This part drives the endless rubber track of a concrete robot through lugs on the belt's inner face.

- Datum: the outer face of a steel hub flange, 86 mm in diameter, with six M6 threads on a 72 mm circle. A 46 mm spigot stands out from it. The screws' heads bear on a loose steel ring, 90 mm in diameter and 4.76 mm thick, which lies on the part's outboard face.
- The belt's middle runs 44.5 mm inboard of the datum, above a fixed bearing housing of 75 mm diameter that ends 10 mm inboard.
- Fixed screw heads start 76 mm inboard.
- Belt: lug pitch 48 mm, cords 3.5 mm above its inner face. Lugs are 84 mm wide and 12 mm high, 22 mm long at the root and 13 mm at the tip.
- One turn moves the belt by ten lugs.
- Torque: 48 N·m, peak 96 N·m, at 75 rpm.
- Slurry gets in. 200 a year.

The belt runs over the bearing housing, while the hub lies outboard of it. The part is therefore a cup: its toothed rim reaches back over the housing with a 90 mm bore, 7.5 mm clear all round.

Ten pitches of 48 mm put the cords at a radius of 76.4 mm, so the rim is 146 mm in diameter. It is 38 mm wide. Each pocket is 14.2 mm wide at its floor and flares by 22° a side, with 0.5 mm under the lug's tip. The neck beside the rim is 116 mm, so the overhanging lugs pass 3 mm above it.

Acetal does not rust and is kind to rubber. It must be the copolymer, POM-C, as the alkali in wet concrete attacks the homopolymer. At peak torque the belt pulls 1,255 N. On one lug that is only about 3 MPa. A 14 mm web takes the six screws, and the steel ring spreads their clamping, since bare heads would sink into the acetal.

For 200 a year I turn it from bar and mill the pockets; a mould would not pay.

The model, in FreeCAD:

```python
"""Sprocket. Z points outboard from the rim's inboard face; the datum, the hub flange's outer face, lies at z = 63.5."""

from math import cos, radians, sin, tan
import FreeCAD as App
import Part
from FreeCAD import Vector

CLEAR = {3: 3.4, 4: 4.5, 5: 5.5, 6: 6.6, 8: 9, 10: 11}  # clearance holes, ISO 273 medium
HULL_Y = 175
TRACK_Y = 286
SPROCKET_R = 73
SPROCKET_W = 38
POCKETS = 10
LUG_H = 12
LUG_TIP = 13
MOUNT_L = 61.5
SPROCKET_AT = TRACK_Y - HULL_Y - MOUNT_L - SPROCKET_W / 2  # the rim's inboard face, on the scale that has the datum at HUB_FACE
HUB_FACE = 94
SPROCKET_WEB = 14
SPROCKET_NECK = 116
SPROCKET_BORE = 90
SPROCKET_PCD = 72


def polar(r, angle, about=(0, 0)):
    return about[0] + r * cos(radians(angle)), about[1] + r * sin(radians(angle))


def circle_of(d, count, first=45, about=(0, 0)):
    return [polar(d / 2, first + k * 360 / count, about) for k in range(count)]


def half_section(*corners):
    """The half section of a turned piece from (diameter, z) corners; a third number is the corner's chamfer."""
    points, cut = [Vector(c[0] / 2, 0, c[1]) for c in corners], []
    for k, (corner, p) in enumerate(zip(corners, points)):
        beside = (points[k - 1], points[(k + 1) % len(points)])
        cut += [p + (q - p).normalize() * corner[2] for q in beside] if len(corner) > 2 else [p]
    return Part.Face(Part.makePolygon(cut + cut[:1]))


def drill(shape, d, depth, z, spots=((0, 0),)):
    """Sinks holes into the shape, down from the height z."""
    return shape.cut([Part.makeCylinder(d / 2, depth, Vector(x, y, z - depth)) for x, y in spots])


def sprocket_pocket(mouth):
    """The pocket for one lug, open out to the radius mouth."""
    floor, half = SPROCKET_R - LUG_H - 0.5, LUG_TIP / 2 + 0.6
    wide = half + (mouth - floor) * tan(radians(22))
    corners = [Vector(mouth, -wide, 0), Vector(floor, -half, 0), Vector(floor, half, 0), Vector(mouth, wide, 0)]
    pocket = Part.Face(Part.makePolygon(corners + corners[:1])).extrude(Vector(0, 0, SPROCKET_W))
    floor_corners = [e for e in pocket.Edges
                     if abs(e.CenterOfMass.x - floor) < 1e-4 and abs(e.Length - SPROCKET_W) < 1e-4]
    return pocket.makeFillet(5, floor_corners)


SPROCKET_L = HUB_FACE + SPROCKET_WEB - SPROCKET_AT

web = SPROCKET_L - SPROCKET_WEB
section = half_section((SPROCKET_BORE, 0, 0.5), (2 * SPROCKET_R, 0, 0.5), (2 * SPROCKET_R, SPROCKET_W), (SPROCKET_NECK, SPROCKET_W), (SPROCKET_NECK, SPROCKET_L, 2), (46.1, SPROCKET_L), (46.1, web), (SPROCKET_BORE, web))
part = section.revolve(Vector(0, 0, 0), Vector(0, 0, 1), 360)

pocket = sprocket_pocket(SPROCKET_R + 1)
part = part.cut([pocket.rotated(Vector(0, 0, 0), Vector(0, 0, 1), k * 360 / POCKETS) for k in range(POCKETS)])
part = drill(part, CLEAR[6], SPROCKET_WEB, SPROCKET_L, circle_of(SPROCKET_PCD, 6, 30))

result = part
Part.show(result)
```
